- Job: cover three infrared sensors in the curved bumper of a robot vacuum, and let their light out and back in.
- Sensors look out radially at 0° and 42° to each side of the nose, through openings 5 mm wide (seen from the front) and 6 mm high, all at mid-height of the recess.
- Recess in the bumper's outer face: floor radius 149.7 mm, 13.2 mm high, reaching a little over 50° to each side. The skin round it stands 0.9 to 1.0 mm above that floor.
- The bumper hits furniture many times a day; the window must not be what touches.
- Indoor use, dust, wiping with a damp cloth.
- 100,000 a year.

The light sets the material: polycarbonate sheet of an infrared-clear grade, which also survives knocks. One strip over all three sensors needs one recess and one gluing step.

It is 0.5 mm thick. On a floor of radius 149.7 and a glue film of 0.1 mm its face lies at 150.3, about 0.3 to 0.4 mm below the skin, so a flat obstacle meets the bumper first. A sheet of 0.8 mm would be too thick: the same glue would lift its face to 150.6, level with the skin where that is lowest, and the low front of a sofa could then strike the window. At 13 mm high it has 0.1 mm of room above and below, and it spans 50° to each side, 8° past the outer sensors.

A shape of constant thickness, curved one way only, needs no mould. I cut the flat blank, about 262 mm long, with a steel-rule die and curve it warm. Bent cold, it would keep pulling at the glue along its ends.

The model, in build123d:

```python
"""Bumper window."""

from build123d import *

WINDOW_R = 149.7
WINDOW_T = 0.5  # stays below the bumper's skin on 0.1 of glue
WINDOW_Z = (45, 58)
WINDOW_ANGLE = 50


def outline(*points, r=0):
    turning = sum(a[0] * b[1] - a[1] * b[0] for a, b in zip(points, points[1:] + points[:1]))
    with BuildSketch() as sketch:
        Polygon(*(points if turning > 0 else points[::-1]), align=None)
        if r:
            fillet(sketch.vertices(), r)
    return sketch.sketch


def spun(*points, arc=360, start=0):
    """A profile of (radius, z) points revolved about z."""
    return Solid.revolve((Rot(0, 0, start) * (Plane.XZ * outline(*points))).face(), arc, Axis.Z)


with BuildPart() as window:
    add(spun((WINDOW_R, WINDOW_Z[0]), (WINDOW_R + WINDOW_T, WINDOW_Z[0]), (WINDOW_R + WINDOW_T, WINDOW_Z[1]), (WINDOW_R, WINDOW_Z[1]),
             arc=2 * WINDOW_ANGLE, start=90 - WINDOW_ANGLE))

result = window.part
```
